We need the piece the thumb presses to switch on a pocket drone. It passes the press from the outside of the body to a small switch on the main board.

All heights are from the top of that board, on the switch's axis. The switch's plunger is 3.5 mm thick and ends at 12.0 mm. It moves 0.25 mm and clicks at 1.6 N. The body's roof has a round opening of 8.8 mm; its inner edge is at 11.0 mm and its outer face at about 13.4 mm. Leads pass below, up to 9 mm.

The piece must not fall out through the opening, and the roof must never hold the switch down. People press with up to 30 N, and should find it without looking. 100,000 a year.

A cap pressed straight onto the plunger needs no spring or guide of its own. Its bore is 3.6 mm on a 3.5 mm plunger, with a lead-in at the mouth. Three small crush ribs, 1 mm long, at its blind end stand in to 3.42 mm, so it grips by 0.08 mm. A plain round bore of 3.42 mm is too tight: 2.3% of the diameter presses the two plastics together with about 20 MPa over 23 mm², and at a friction of 0.25 the cap takes about 115 N to push on, nearly four times a thumb's 30 N, all of it through the switch. The ribs touch the plunger over only 0.8 mm². Even if they press with 100 MPa, about twice the stress at which ABS yields, the cap goes on with about 20 N. The bore is blind: 1.5 mm of plastic lies over the plunger's end and takes the 30 N, which is 3 MPa on the plunger's face.

The cap is 8.3 mm across, about 0.2 mm clear of the opening all round. Below it a flange of 10.6 mm keeps it inside. The flange's top lies at 10.6 mm, 0.4 mm under the roof's edge, so the roof doesn't press on the switch even if heights vary a little.

A ring and a bar, raised 0.25 mm, tell the finger where it is. The piece is moulded in ABS and parts under the flange, where the line is out of sight.

The part in FreeCAD (millimetres):

```python
"""Button. A cap that is pressed onto the switch's plunger.

z = 0 on the flange's top, 10.6 above the board's top. The height constants (_Z and BOARD_TOP) count from the drone's own zero, 34.3 below the board's top.
"""

import math
import FreeCAD as App
import Part
from FreeCAD import Vector

DRAFT = 0.6                      # degrees, on the cap's side; the flange's edge and the bore are straight
LEAD_IN = 0.3
ARM_H = 7.0
END_PLAY = 0.2
RIM_Z = 37.5
DECK_Z = RIM_Z - ARM_H - END_PLAY
BUTTON_D = 8.4
BUTTON_FLANGE = 10.6
BUTTON_Z = 44.9
BUTTON_TOP_Z = 47.8
BUTTON_FLANGE_T = 1.0
BOARD_T = 1.0
BOARD_Z = DECK_Z + 3
BOARD_TOP = BOARD_Z + BOARD_T
SWITCH_H = 12.0
PLUNGER_D = 3.5
BORE_PLAY = 0.1
CRUSH_D, CRUSH_L, CRUSH = 0.6, 1.0, 0.08  # ribs at the bore's blind end, and their bite on the plunger's diameter


def slope(height, angle=DRAFT):
    return abs(height) * math.tan(math.radians(angle))


def pegs(places, d, root, tip):
    """Bosses or cored holes, d across at the tip and wider toward the root."""
    way = math.copysign(1, tip - root)
    return [Part.makeCone(d / 2 + slope(tip - root), d / 2, abs(tip - root), Vector(x, y, root), Vector(0, 0, way)) for x, y in places]


def pins(places, d, z0, z1):
    return [Part.makeCylinder(d / 2, z1 - z0, Vector(x, y, z0)) for x, y in places]


def mouths(places, d, z, way, size=LEAD_IN):
    """Lead-ins of holes that open at z, upward (1) or downward (-1)."""
    return [Part.makeCone(d / 2 - 0.1, d / 2 + size + 0.1, size + 0.2, Vector(x, y, z - way * (size + 0.1)), Vector(0, 0, way)) for x, y in places]


top, seat, bore = BUTTON_TOP_Z - BUTTON_Z, BOARD_TOP + SWITCH_H - BUTTON_Z, PLUNGER_D + BORE_PLAY
rib, = pins([((PLUNGER_D - CRUSH + CRUSH_D) / 2, 0)], CRUSH_D, seat - CRUSH_L, seat + 0.2)
rib = rib.makeChamfer(0.1, [min(rib.Edges, key=lambda e: e.CenterOfMass.z)])  # leads the plunger in between the ribs

button = Part.makeCylinder(BUTTON_FLANGE / 2, BUTTON_FLANGE_T, Vector(0, 0, -BUTTON_FLANGE_T))
button = button.multiFuse(pegs([(0, 0)], BUTTON_D - 0.1, 0, top)).removeSplitter()
button = button.makeFillet(0.4, [max(button.Edges, key=lambda e: e.CenterOfMass.z)])
for tool in pins([(0, 0)], bore, -BUTTON_FLANGE_T, seat) + mouths([(0, 0)], bore, -BUTTON_FLANGE_T, -1):
    button = button.cut(tool)
ribs = [rib.rotated(Vector(0, 0, 0), Vector(0, 0, 1), angle) for angle in (30, 150, 270)]
button = button.multiFuse(ribs).removeSplitter()  # crush ribs that grip the plunger

# raised ring and bar that the finger finds
r_out, r_in, gap = 2.8, 2.1, 2.2
x = gap / 2
y_out, y_in = -math.sqrt(r_out**2 - x**2), -math.sqrt(r_in**2 - x**2)
ring = Part.Wire([
    Part.Arc(Vector(-x, y_out, top), Vector(0, r_out, top), Vector(x, y_out, top)).toShape(),
    Part.LineSegment(Vector(x, y_out, top), Vector(x, y_in, top)).toShape(),
    Part.Arc(Vector(x, y_in, top), Vector(0, r_in, top), Vector(-x, y_in, top)).toShape(),
    Part.LineSegment(Vector(-x, y_in, top), Vector(-x, y_out, top)).toShape(),
])
length, r = 3.6, 0.7 / 2
y0, y1 = -1.5 - length / 2 + r, -1.5 + length / 2 - r
bar = Part.Wire([
    Part.LineSegment(Vector(r, y0, top), Vector(r, y1, top)).toShape(),
    Part.Arc(Vector(r, y1, top), Vector(0, y1 + r, top), Vector(-r, y1, top)).toShape(),
    Part.LineSegment(Vector(-r, y1, top), Vector(-r, y0, top)).toShape(),
    Part.Arc(Vector(-r, y0, top), Vector(0, y0 - r, top), Vector(r, y0, top)).toShape(),
])
button = button.multiFuse([Part.Face(wire).extrude(Vector(0, 0, 0.25)) for wire in (ring, bar)]).removeSplitter()

result = button
Part.show(result)
```
